Inside a horn, one end of the coil wire has to reach a terminal rivet. This small piece makes that link. Datum: the rivet's axis.

- The rivet has a 3 mm shank and a 6.5 mm head. The piece lies between the head and a plastic plate, and current must pass even if the plate settles.
- A rib on the plate has its face 3.45 mm from the axis. It is 3.5 mm long and 0.8 mm high, and is there to stop the piece turning.
- The wire is 0.35 mm enamelled copper, soldered by hand or machine on the side away from the rib, clear of the rivet head.
- The earthed housing wall curves past the rivet, 5.2 mm from its axis at the nearest. Seen from the plate, that nearest point lies 112° clockwise from the rib, and the wall's inner radius is 26.75 mm. Keep at least 0.5 mm clear.
- Mean current 1.5 A, with constant vibration.
- Needed: 500,000 a year.

Brass C260 solders well at both joints: to the rivet head, so the current needs no clamping, and to the coil wire. At 0.4 mm the piece is blanked in one stroke of a compound die and tumbled.

The pad is 8 mm across with a 3.1 mm rivet hole. It extends beyond the 6.5 mm head, which leaves a margin for the solder, and stays 1.2 mm from the housing wall. One side is cut flat 3.4 mm from the axis. That flat lies 0.05 mm from the rib, so the piece cannot turn while the rivet is spun over.

On the far side a 3.2 mm wide lug carries a 1 mm hole, 6.5 mm from the axis. The hole takes the wire end, and its near edge is 2.75 mm outside the rivet head, so the two joints stay apart. The lug is turned 15° from straight opposite the rib, away from the housing wall, and clears it by 1.9 mm; straight, it would clear by only 0.45 mm. The program's top face goes against the plate: turned over, the lug would strike the wall. Inner corners are rounded to 0.6 mm for the punch.

The part in CadQuery (millimetres):

```python
"""Solder tag."""

import math

import cadquery as cq

RIVET_HOLE = 3.1
ROOT_W = 8
NOTCH_R = 0.6
SPRING_T = 0.4
LUG_W = 3.2
LUG_L = 6.5
LUG_HOLE = 1
TAG_LUG_ANGLE = 165
TAG_FLAT = 3.4


def sharp_corner(edge):
    """The corners of an outline that its punch needs rounded."""
    # they all lie on the rim of the round root
    center = edge.Center()
    return abs(math.hypot(center.x, center.y) - ROOT_W / 2) < 1e-3


def solder_lug(angle):
    return (
        cq.Workplane("XY")
        .moveTo(LUG_L / 2, 0)
        .slot2D(LUG_L + LUG_W, LUG_W)
        .moveTo(LUG_L, 0)
        .circle(LUG_HOLE / 2)
        .extrude(SPRING_T)
        .rotate((0, 0, 0), (0, 0, 1), angle)
    )


flat = (
    cq.Workplane("XY")
    .box(ROOT_W, ROOT_W, SPRING_T, centered=(False, True, False))
    .translate((TAG_FLAT, 0, 0))
)

tag = (
    cq.Workplane("XY")
    .circle(ROOT_W / 2)
    .extrude(SPRING_T)
    .cut(flat)
    .union(solder_lug(TAG_LUG_ANGLE))
    .edges("|Z")
    .filter(sharp_corner)
    .fillet(NOTCH_R)
    .faces(">Z")
    .workplane(origin=(0, 0, 0))
    .hole(RIVET_HOLE)
)

result = tag
```
